Design the fixed core of a ball head's pan brake. Heights are from the top face of the base it is fixed to. The base has a spigot 9.94 mm across and 6.5 mm tall, and three M3 screws on a 16 mm circle that stand 5 mm proud. Around the core turns a ring whose bore widens from 22.1 mm at 2.5 mm up to 26.1 mm at 5.95 mm, at 30 degrees to the axis. Above, a 21 mm wedge slides up to 1.5 mm off centre on a flat at 6.9 mm and presses down with 1,300 N.

That force must lock the ring, which has to come free again even when the grease has dried. 1,500 a year are wanted.

The core is 6061-T6, turned with neck, cone and bore in one chucking so that the brake runs true. It rubs against the ring and the wedge, so it is hard anodised.

Its cone follows the ring's 30 degrees, from a 22 mm neck to a 26 mm rim. Both diameters are 0.1 mm under the ring's, so only the cones touch. They carry 1,300 N / sin 30° = 2,600 N over about 300 mm², or 9 MPa. A cone this steep lets go unless friction passes 0.58.

The flat top at 6.9 mm is 26 mm across and supports the wedge throughout its travel. The 10 mm bore fits the spigot. Three M3 holes are tapped right through, leaving 1.5 mm of metal to the bore and to the neck; the screws engage 5 mm, or ten turns.

CAD program (OpenSCAD, mm):

```openscad
// Pan cone. It is screwed to the base; the wedge stands on it and presses it into the retaining ring.
//
// Z = 0 lies PAN_GAP above the base's top face, so heights here are 0.4 mm less than those from that face.

$fn = 96;

EDGE = 0.3;
PAN_GAP = 0.4;
SPIGOT_D = 10;
BOLTS = 3;
BOLT_CIRCLE = 16;
BOLT_D = 3;
CONE_D = 26;
CONE_NECK_D = 22;
CONE_ANGLE = 30;
CONE_Z = 2;
SOLE_Z = 6.5;
eps = 0.01;

// The point [radius, z] of the pan brake's cone at this diameter.
function on_cone(d) = [d / 2, CONE_Z + (d - CONE_NECK_D) / 2 / tan(CONE_ANGLE)];

bore = SPIGOT_D / 2;
r = CONE_D / 2;

module cone() {
    difference() {
        rotate_extrude()
            polygon([
                [bore, EDGE - PAN_GAP],
                [bore + EDGE, -PAN_GAP],
                [CONE_NECK_D / 2 - EDGE, -PAN_GAP],
                [CONE_NECK_D / 2, EDGE - PAN_GAP],
                on_cone(CONE_NECK_D),
                on_cone(CONE_D),
                [r, SOLE_Z - EDGE],
                [r - EDGE, SOLE_Z],
                [bore + EDGE, SOLE_Z],
                [bore, SOLE_Z - EDGE]
            ]);

        for (i = [0 : BOLTS - 1])
            rotate([0, 0, i * 360 / BOLTS])
                translate([BOLT_CIRCLE / 2, 0, -PAN_GAP - eps])
                    cylinder(d = BOLT_D, h = SOLE_Z + PAN_GAP + 2 * eps);
    }
}

cone();
```
